Please design the on/off button of a small floor-dusting robot. It is the only control and has to stand out on a white top.

Zero is the top of the switch's stem at rest, heights upward. The stem is 3.3 mm square, with a 0.1 mm chamfer round its top, and stands 4.3 mm out of the switch body. It travels 2.5 mm and latches 1.5 mm down. The top shell is lowered over the button. Its hole is 23.6 mm across, in a flat disc whose face is at 9.8 mm. Under the disc a collar round the hole, 25.6 mm across outside, ends at 5.5 mm.

The button must not come out through the hole, and must never stop the stem from rising fully. A flat carton lid resting on the disc must not latch the switch. Allow for a 50 N push. Indoor use, 100,000 a year.

The lid sets the height. The top is at 10.9 mm, 1.1 mm above the disc, so a flat lid resting on the disc stops 0.4 mm short of the latch. The face is 22 mm across, which leaves 0.8 mm all round in the hole, and is dished by 0.4 mm for the finger.

A 26.6 mm flange catches under the collar. Its top is at 4.7 mm, 0.8 mm short of the collar, so the stem always comes right out.

The hollow post reaches 1.5 mm down the stem. Fully pressed, 1.8 mm of stem is left above the switch body, so 0.3 mm stays clear. Four crush ribs, 0.2 mm tight across each pair over the upper 0.9 mm of the socket, take up the tolerance. The push lands on the stem's four corners, about 2.6 mm², which is about 20 MPa. That is half of the 40 MPa or so at which ABS yields, but a push off centre loads one side more, so I would test it.

It is moulded in ABS with 1.2 mm side walls, then nickel-plated to stand out, with the socket masked so that its fit stays true.

The hole above the socket is 2.8 mm across at its top and 3.0 mm at the socket, so that its core pin passes clear between the ribs, which stand 3.1 mm apart. With a hole 0.2 mm wider, the pin can scrape off half of their 0.2 mm as the button leaves the mould.

The part in build123d (millimetres):

```python
"""Button. z = 0 is the top of the switch's stem."""

import math
from build123d import *

HEIGHT = 50  # floor to the top of the button
WALL = 1.6
DRAFT = 0.6
LEAD_IN, ROOT_R = 0.3, 0.6  # chamfer at fits, radius in inside corners
BUTTON_D = 22
BUTTON_DISH_D = 19
BUTTON_DISH = 0.4
BUTTON_FLANGE_D, BUTTON_FLANGE_T, COLLAR_Z = 26.6, 1.2, 44.6
CRUSH, CRUSH_R, CRUSH_ROOM = 0.2, 0.4, 0.1  # ribs that grip the switch's stem: interference, radius, play beside them
BUTTON_PLAY = 0.8  # under the collar, so that the switch always comes right out
BOARD_Z = 25
BOARD_T = 1.6
BOARD_TOP = BOARD_Z + BOARD_T
SWITCH_OUT = 12.5
SWITCH_STEM = 3.3
STEM_GRIP = 1.5


def lean(height, degrees=DRAFT):
    return abs(height) * math.tan(math.radians(degrees))


def turned(*corners):
    """A solid of revolution about Z, from its (r, z) corners."""
    with BuildPart() as solid:
        with BuildSketch(Plane.XZ):
            Polygon(*corners, align=None)
        revolve(axis=Axis.Z)
    return solid.part


def post(d, root, tip, draft=DRAFT):
    """A drafted round post or core pin, d across at its tip."""
    return turned((0, root), (d / 2 + lean(tip - root, draft), root), (d / 2, tip), (0, tip))


def block(length, width, root, tip, r=0, draft=DRAFT):
    """A drafted block, rib or pocket, length by width at its tip."""
    with BuildPart() as solid:
        for z, grow in ((root, lean(tip - root, draft)), (tip, 0)):
            with BuildSketch(Plane.XY.offset(z)):
                if r and 2 * r >= width:
                    SlotOverall(length + 2 * grow, width + 2 * grow)
                elif r:
                    RectangleRounded(length + 2 * grow, width + 2 * grow, r + grow)
                else:
                    Rectangle(length + 2 * grow, width + 2 * grow)
        loft(ruled=True)
    return solid.part


def eased(solid, r, side):
    """The solid with the edges of its top (side 1) or bottom (side -1) rounded."""
    return solid.fillet(r, solid.faces().sort_by(Axis.Z)[-1 if side > 0 else 0].edges())


seat = BOARD_TOP + SWITCH_OUT
top, flange = HEIGHT - seat, COLLAR_Z - BUTTON_PLAY - seat
with BuildPart() as button:
    add(post(BUTTON_D, flange, top))
    fillet(button.edges().sort_by(Axis.Z)[-1], 0.8)
    with BuildSketch(Plane.XZ):  # dished face
        with BuildLine():
            dish = TangentArc((0, top - BUTTON_DISH), (BUTTON_DISH_D / 2, top), tangent=(1, 0))
            Polyline(dish @ 1, (0, top), dish @ 0)
        make_face()
    revolve(axis=Axis.Z, mode=Mode.SUBTRACT)
    add(post(BUTTON_FLANGE_D, flange - BUTTON_FLANGE_T, flange, 0))
    add(eased(post(BUTTON_D - 2 * BUTTON_FLANGE_T, flange - BUTTON_FLANGE_T, top - WALL), ROOT_R, 1), mode=Mode.SUBTRACT)
    add(post(SWITCH_STEM + 3.2, top - WALL, -STEM_GRIP))  # stem
    add(post(SWITCH_STEM - 0.5, 0, top - WALL), mode=Mode.SUBTRACT)  # its core pin passes clear between the crush ribs
    socket = SWITCH_STEM + CRUSH_ROOM
    add(block(socket, socket, -STEM_GRIP, 0, draft=0), mode=Mode.SUBTRACT)
    with PolarLocations((SWITCH_STEM - CRUSH) / 2 + CRUSH_R, 4):  # crush ribs
        add(turned((0, -STEM_GRIP), (CRUSH_R / 2, -STEM_GRIP), (CRUSH_R, 2 * LEAD_IN - STEM_GRIP), (CRUSH_R, 0), (0, 0)))
    add(block(socket, socket, -STEM_GRIP, LEAD_IN - STEM_GRIP, draft=30), mode=Mode.SUBTRACT)

result = button.part
```
